I need the first gear of a small toy drive, 20,000 a year. It goes on a motor shaft 2 mm across and 8 mm long, with a fine knurl of 2.15 mm over its crests.

Measured from the motor's face: the shaft's bearing boss stands 1.7 mm high, and the teeth of the crown gear that it drives lie from 4 to 5 mm. The crown gear is PA6, module 0.5, 20° pressure angle, 27 teeth, with its axis square to the shaft. Its teeth will be shaped to suit yours. The reduction must be 3:1.

The motor runs at about 5,400 rpm and gives 2 N mm when stalled. The box is greased, and the gear is never replaced.

A 3:1 step to 27 teeth means nine, which is very few. Without a profile shift the roots would run deep, and the bore would leave only 0.55 mm of wall beneath them. Shifting the profile outward by 0.45 module raises that to 0.77 mm and avoids nearly all undercut. The roots are fully rounded.

At stall the tooth force is 2 N mm/2.25 mm = 0.9 N, so a moulded plastic gear is ample. I choose acetal: it runs well against nylon, quietly, and holds its size in damp air.

The bore is 1.96 mm, a press fit on the shaft, and the knurl bites in to carry the torque.

The pinion is 4.5 mm long. Seated 2.5 mm from the motor face, it clears the boss by 0.8 mm and covers the crown teeth with at least 1.5 mm to spare at each end, so its seating depth isn't critical.

CAD program (CadQuery, mm):

```python
"""Motor pinion. z = 0 is its end away from the motor, 7 mm from the motor's face; +z points to the motor."""

import math
import cadquery as cq

BOX_MODULE, SMALL_TEETH, BOX_SHIFT = 0.5, 9, 0.45
SMALL_FORM = (0.85, 1.45, 0)
MOTOR_SHAFT = 2
MOTOR_PINION_L = 4.5


def polar(length, angle):
    return length * math.cos(math.radians(angle)), length * math.sin(math.radians(angle))


def involute(angle):
    return math.tan(angle) - angle


def tooth_angle(module, teeth, shift, thinning, r):
    """Half the angle that a 20 degree involute tooth takes up at radius r."""
    pressure, pitch_r = math.radians(20), module * teeth / 2
    half = (math.pi / 2 + 2 * shift * math.tan(pressure) - thinning) / teeth
    return math.degrees(half + involute(pressure) - involute(math.acos(min(pitch_r * math.cos(pressure) / r, 1))))


def gear(module, teeth, shift, form):
    """A spur gear's outline, with a tooth on +x."""
    (addendum, dedendum, thinning), pitch_r = form, module * teeth / 2
    root, tip = pitch_r + module * (shift - dedendum), pitch_r + module * (shift + addendum)
    start = pitch_r * math.cos(math.radians(20))
    radii, step = (start, (2 * start + tip) / 3, tip), 360 / teeth
    halves = [tooth_angle(module, teeth, shift, thinning, r) for r in radii]
    foot = halves[0]
    low = root + start * math.radians(step / 2 - foot)  # radial flanks reach down to a full-round root

    outline = cq.Workplane("XY").moveTo(*polar(start, -foot))
    for k in range(teeth):
        middle = k * step
        rise, fall = ([polar(r, middle + side * half) for r, half in zip(radii, halves)] for side in (-1, 1))
        outline = (
            outline.threePointArc(rise[1], rise[2])
            .lineTo(*fall[2])
            .threePointArc(fall[1], fall[0])
            .lineTo(*polar(low, middle + foot))
            .threePointArc(polar(root, middle + step / 2), polar(low, middle + step - foot))
            .lineTo(*polar(start, middle + step - foot))
        )
    return outline.close()


result = (
    gear(BOX_MODULE, SMALL_TEETH, BOX_SHIFT, SMALL_FORM)
    .extrude(MOTOR_PINION_L)
    .faces(">Z")
    .workplane(origin=(0, 0, MOTOR_PINION_L))
    .hole(MOTOR_SHAFT - 0.04)
)
```
